This is the body of a gripper that hangs on four tapes and lands on a tote's rim (649 x 449 mm outside, 603 x 403 inside). Datum: centre of the underside, x lengthwise.

Fixings:
- tape anchors at (±251, ±180), two M4 each, 20 mm apart along y; their tapes pull at x ±272.6
- guide pins, M8, at (±290, ±190)
- latch bearings at x ±183, M4 at y ±191.5 and ±209.5
- locating sockets at (215, -130) and (-215, 130), three M4 on a 26 mm circle
- tote sensor, M8x1, at (311, 0)
- circuit board, posts 80 x 60 mm apart, in the middle

Hook pairs, 34 mm wide, pass through at x ±130. Shut, their outer faces must stop at y ±199; open, they swing in to ±171.

The tote pulls 345 N on the latch bearings. The shaft is 665 x 465 mm, the robot's cavity 664 x 462. Keep it light. 500 a year.

Every kilogram here is lifted on each trip, so I fold the tray from 3 mm 5052-H32 instead of using thick plate. This alloy bends without cracking, and laser and brake need no special tooling.

The tray is 652 x 452 mm. It covers the tote's rim and leaves 5 mm a side in the cavity's width and 6 mm in its length. Four walls, 30 mm high, stiffen it. Each corner passes 86 N from latch bearing to tape, 90 mm apart: 7.7 N·m, or about 17 MPa if the 3 x 30 mm wall took it alone.

Screws from below are countersunk, because the latch bearings' outer screws lie right over the rim. Four windows, 46 x 38 mm, let the hooks through; their outer edges at y ±199 are the stops for the shut hooks. Two large windows save weight between the fixings. The corners stay open, so nothing needs welding.

CAD program (CadQuery, mm):

```python
"""Gripper tray."""

import cadquery as cq

PLATE_T = 6
TAPE_X = 272
TAPE_Y = 180
GRIP_X, GRIP_Y, GRIP_H, GRIP_T, GRIP_R = 326, 226, 30, 3, 4  # for a 649 x 449 tote
LATCH_Y = 207.5
LATCH_HALF = 179
LATCH_BLOCK_T = 8
HOOK_X = 130
HOOK_PAIR = 30
HOOK_THROAT = 8.5
ANCHOR_L = 30
ANCHOR_X = TAPE_X - PLATE_T - ANCHOR_L / 2
TOTE_OPENING = (603, 403)
TOTE_PLAY = 2.5
GUIDE_PIN_D = 18
GUIDE_PIN_AT = [(side - GUIDE_PIN_D) / 2 - TOTE_PLAY for side in TOTE_OPENING]
HOME_PINS = [(215, -130), (-215, 130)]  # two more guide pins hang from the cavity's roof and centre the raised gripper
HOME_SOCKET_PCD = 26
TOTE_SENSOR_AT = (311, 0)
GRIP_SCREWS = (80, 60, 2, 2)
CLEARANCE = {4: 4.5, 8: 9}
SUNK_HEAD = 2.24  # ISO 10642, times d
BOTH = (-1, 1)


def flange(plane, half, length, t, r, height):
    """Half of a channel: the floor from the middle outward, a square bend and its wall."""
    bend = half - r - t
    return (
        cq.Workplane(plane)
        .moveTo(0, 0)
        .lineTo(bend, 0)
        .tangentArcPoint((half, r + t), relative=False)
        .lineTo(half, height)
        .lineTo(half - t, height)
        .lineTo(half - t, r + t)
        .tangentArcPoint((bend, t), relative=False)
        .lineTo(0, t)
        .close()
        .extrude(length / 2, both=True)
    )


def folded_tray(half_x, half_y, height, t, r):
    """A floor with four walls and open, relieved corners."""
    x, y = half_x - r - t, half_y - r - t
    end = flange("XZ", half_x, 2 * y - t, t, r, height)
    side = flange("YZ", half_y, 2 * x - t, t, r, height)
    return (
        cq.Workplane("XY")
        .box(2 * x, 2 * y, t, centered=(True, True, False))
        .union(end)
        .union(end.mirror("YZ"))
        .union(side)
        .union(side.mirror("XZ"))
    )


def window(pitch_x, pitch_y, nx, ny, width, height, radius, depth):
    """Windows with round corners, to be cut from the floor."""
    return (
        cq.Workplane("XY")
        .rarray(pitch_x, pitch_y, nx, ny)
        .rect(width, height)
        .extrude(depth)
        .edges("|Z")
        .fillet(radius)
    )


def underside(part, at=(0, 0)):
    """A workplane on the floor's underside, for holes that are drilled upward."""
    return part.faces("<Z").workplane(origin=(*at, 0))


LATCH_FOOT = (-16, 2)  # outward from the axis that the hooks swing on
ANCHOR_PITCH = 20
SUNK_M4 = (CLEARANCE[4], SUNK_HEAD * 4, 90)

tray = folded_tray(GRIP_X, GRIP_Y, GRIP_H, GRIP_T, GRIP_R)
tray = tray.cut(window(2 * HOOK_X, 2 * (LATCH_Y - HOOK_THROAT) - 38, 2, 2, HOOK_PAIR + 16, 38, 4, GRIP_T))  # the shut hooks stop on their outer edges
tray = tray.cut(window(380, 1, 2, 1, 190, 120, 25, GRIP_T))

# blocks
for y in LATCH_FOOT:
    tray = underside(tray).rarray(2 * LATCH_HALF + LATCH_BLOCK_T, 2 * (LATCH_Y + y), 2, 2).cskHole(*SUNK_M4)

# anchors
for s in BOTH:
    tray = underside(tray).rarray(2 * ANCHOR_X, 2 * TAPE_Y + s * ANCHOR_PITCH, 2, 2).cskHole(*SUNK_M4)

# pins
tray = underside(tray).rarray(2 * GUIDE_PIN_AT[0], 2 * GUIDE_PIN_AT[1], 2, 2).hole(CLEARANCE[8])

# sensor
tray = underside(tray, TOTE_SENSOR_AT).hole(8)

# sockets
for at in HOME_PINS:
    tray = underside(tray, at).polarArray(HOME_SOCKET_PCD / 2, 0, 360, 3).cskHole(*SUNK_M4)

# board
tray = underside(tray).rarray(*GRIP_SCREWS).hole(4.2)

result = tray
```
